- Turning wheel that meters tree seed out of a drone's hopper: 100 g a minute at about 20 rpm, and nothing when it stands, wherever it stops.
- Seed falls on it from a 40 × 40 mm throat. Bare seed weighs 0.6 kg a litre and fills a pocket to about five sixths; pellets measure up to 8 mm.
- Datum: the middle of its level axis.
- The housing gives it 46 mm between end walls and a 41 mm round opening to enter by.
- Two soft brushes, 65° either side of the top, are trimmed to a radius of 20.2 mm and span 44° each.
- Plain bushes, 12 mm bore, lie from 22.7 to 31.7 mm on each side.
- A servo's 7 mm hexagon shaft reaches in from 32.1 to 22.1 mm on one side. It turns at up to 50 rpm with 1 N m, and may be slightly off line.
- Dusty seed, ash. 10 a year.

At 20 rpm, 100 g a minute is 5 g a turn. That needs 5 / (0.6 × 5/6) = 10 cm³ of pockets.

I divide it into twelve cells in two staggered rows of six, so seed falls in four small doses a second. Each cell is 16 mm long, 11 wide and 7 deep, so an 8 mm pellet stands out by only 1 mm, where the soft bristles give way. The walls taper by 10° so that it empties. On the 40 mm wheel 11 mm spans 32°, less than a brush's 44°, so every cell is closed off as it passes.

The wheel is 45 mm long, with 0.5 mm to each end wall. Its journals are 11.6 mm and run as printed, with 0.4 mm of play that dust will not jam. The 7.5 mm hexagon hole lets the servo's shaft float.

The core is hollow, 21 mm across, to save weight. The hexagon runs through both ends, so loose PA12 powder can be cleared after printing.

The part in OpenSCAD (millimetres):

```openscad
// Gate barrel. A cell wheel about z. Its twelve cells pass 5 g a turn, 100 g a minute at 20 rpm, and nothing when it stands

$fn = 96;
eps = 0.01;

gate_d = 40;
gate_l = 45;
gate_wall = 2.5;
gate_core = 21;
gate_socket = 7.5;
// two staggered rows, for seed and pellets to 8 mm
cells = 6;
cell_l = 16;
cell_w = 11;
cell_depth = 7;
cell_taper = 10;
cell_row = 10;
gate_bush_l = 9;
gate_journal = 11.6;
gate_end = gate_l / 2 + 0.2 + gate_bush_l;
journal_chamfer = 0.6;

module cell() {
    hull()
        for (side = [-1, 1])
            translate([gate_d / 2 - cell_depth, 0, side * (cell_l - cell_w) / 2])
                rotate([0, 90, 0])
                    cylinder(
                        h = cell_depth + eps,
                        r1 = cell_w / 2 - cell_depth * tan(cell_taper),
                        r2 = cell_w / 2 + eps * tan(cell_taper)
                    );
}

module journal() {
    hull() {
        cylinder(d = gate_journal, h = 2 * (gate_end - journal_chamfer), center = true);
        cylinder(d = gate_journal - 2 * journal_chamfer, h = 2 * gate_end, center = true);
    }
}

module barrel() {
    difference() {
        union() {
            cylinder(d = gate_d, h = gate_l, center = true);
            journal();
        }
        for (row = [[-cell_row, 0], [cell_row, 180 / cells]])
            for (i = [0 : cells - 1])
                translate([0, 0, row[0]])
                    rotate([0, 0, row[1] + i * 360 / cells])
                        cell();
        cylinder(d = gate_core, h = gate_l - 2 * gate_wall, center = true);
        // for the servo's shaft; the powder leaves by both ends
        cylinder(d = gate_socket / cos(30), h = 2 * (gate_end + eps), center = true, $fn = 6);
    }
}

barrel();
```
